Large half of a compound gear in a micro servo:
- Driven by an 11-tooth pinion (module 0.3, 25°, shift 0.7, tip Ø4.2) at 5.8 mm centres, and turns 2.64 times slower. Centres may be 0.025 mm closer.
- It sits on a hardened pinion and must turn it without slip. That pinion's seat is a ring of ten tooth stubs: module 0.3, shift 0.55, tips Ø3.31, roots Ø2.58 with fillets. The tips are ground to suit the hardened wheel's hole, within ±0.004.
- Heights from the top of the gear below: the seat's shoulder is at 2.22 mm, the next gear's underside at 2.43 mm. Both gears overlap this one.
- Torque: 0.46 N·m at stall, both directions; about a third of that in steady work. Greased.
- 6,000 a year, cut with a module 0.3 hob.

The ratio fixes 29 teeth, and the short centres push their profile shift to −1.35. I make the wheel 2 mm thick: hard against the shoulder, it stays 0.22 above the gear below.

At stall the teeth need a hard flank, so the wheel is 16MnCr5, hobbed and case-hardened. The teeth are cut 0.03 thin. Closer centres and run-out then don't jam the mesh, at the price of a little more lost motion.

The hole is broached to match the ten stubs. They carry 0.46 / 0.00153 = 300 N, or 30 N each if all share it, which is about 60 MPa on flanks 0.25 high and 2 long. The hole grips the stub tips by 0.01 to stay centred. Hardening can move the hole by as much, so the hardened wheels are sorted by their holes and each pinion's seat is ground to suit: the grip then stays between 0.006 and 0.014. Its inner teeth end at Ø2.8, 0.11 above the pinion's roots, so they clear the fillets there.

The model, in CadQuery:

```python
"""Wheel C."""

from math import acos, cos, pi, radians, sin, tan
import cadquery as cq

MODULE, PRESSURE_ANGLE = 0.3, 25
THINNING = 0.005
WHEEL_THINNING = 0.03


class Gear:
    def __init__(self, teeth, shift, tip_d, thinning=THINNING):
        self.teeth = teeth
        self.shift = shift
        self.tip_d = tip_d
        self.thinning = thinning


WHEEL_C = Gear(29, -1.35, 8.48, WHEEL_THINNING)
PINION_C = Gear(10, 0.55, 3.85)
FILLET_ROOM = 0.11  # between a pinion's root and the inner teeth of its wheel
SEAT_D = 3.3
FACE = 2


def root_d(gear):
    return MODULE * (gear.teeth - 2.5 + 2 * gear.shift)


def polar(r, angle):
    return r * cos(angle), r * sin(angle)


def tooth_outline(gear, tip_d=None, foot_d=None):
    """Involute teeth between two diameters, the first one on +x."""
    tip, root = (tip_d or gear.tip_d) / 2, (foot_d or root_d(gear)) / 2
    alpha, pitch = radians(PRESSURE_ANGLE), 2 * pi / gear.teeth
    base = MODULE * gear.teeth / 2 * cos(alpha)
    at_base = (pi / 2 + 2 * gear.shift * tan(alpha) - gear.thinning / MODULE) / gear.teeth + tan(alpha) - alpha
    start = max(root, base)
    middle = (start + tip) / 2

    def flank(r, side, tooth):
        roll = acos(min(base / r, 1))
        return polar(r, tooth * pitch + side * (at_base - tan(roll) + roll))

    outline = cq.Workplane("XY").moveTo(*flank(root, -1, 0))
    for k in range(gear.teeth):
        if root < start:
            outline = outline.lineTo(*flank(start, -1, k))
        outline = (
            outline.threePointArc(flank(middle, -1, k), flank(tip, -1, k))
            .threePointArc(polar(tip, k * pitch), flank(tip, 1, k))
            .threePointArc(flank(middle, 1, k), flank(start, 1, k))
        )
        if root < start:
            outline = outline.lineTo(*flank(root, 1, k))
        outline = outline.threePointArc(polar(root, (k + 0.5) * pitch), flank(root, -1, k + 1))
    return outline.close()


def wheel_pilot(pinion):
    """The drilled hole that the broach opens; it clears the fillets that the hob leaves at the pinion's roots."""
    return round(root_d(pinion) + 2 * FILLET_ROOM, 1)


def wheel_hole(pinion, seat_d):
    return tooth_outline(pinion, seat_d, wheel_pilot(pinion))


result = (
    tooth_outline(WHEEL_C)
    .extrude(FACE)
    .cut(wheel_hole(PINION_C, SEAT_D).extrude(FACE))
)
```
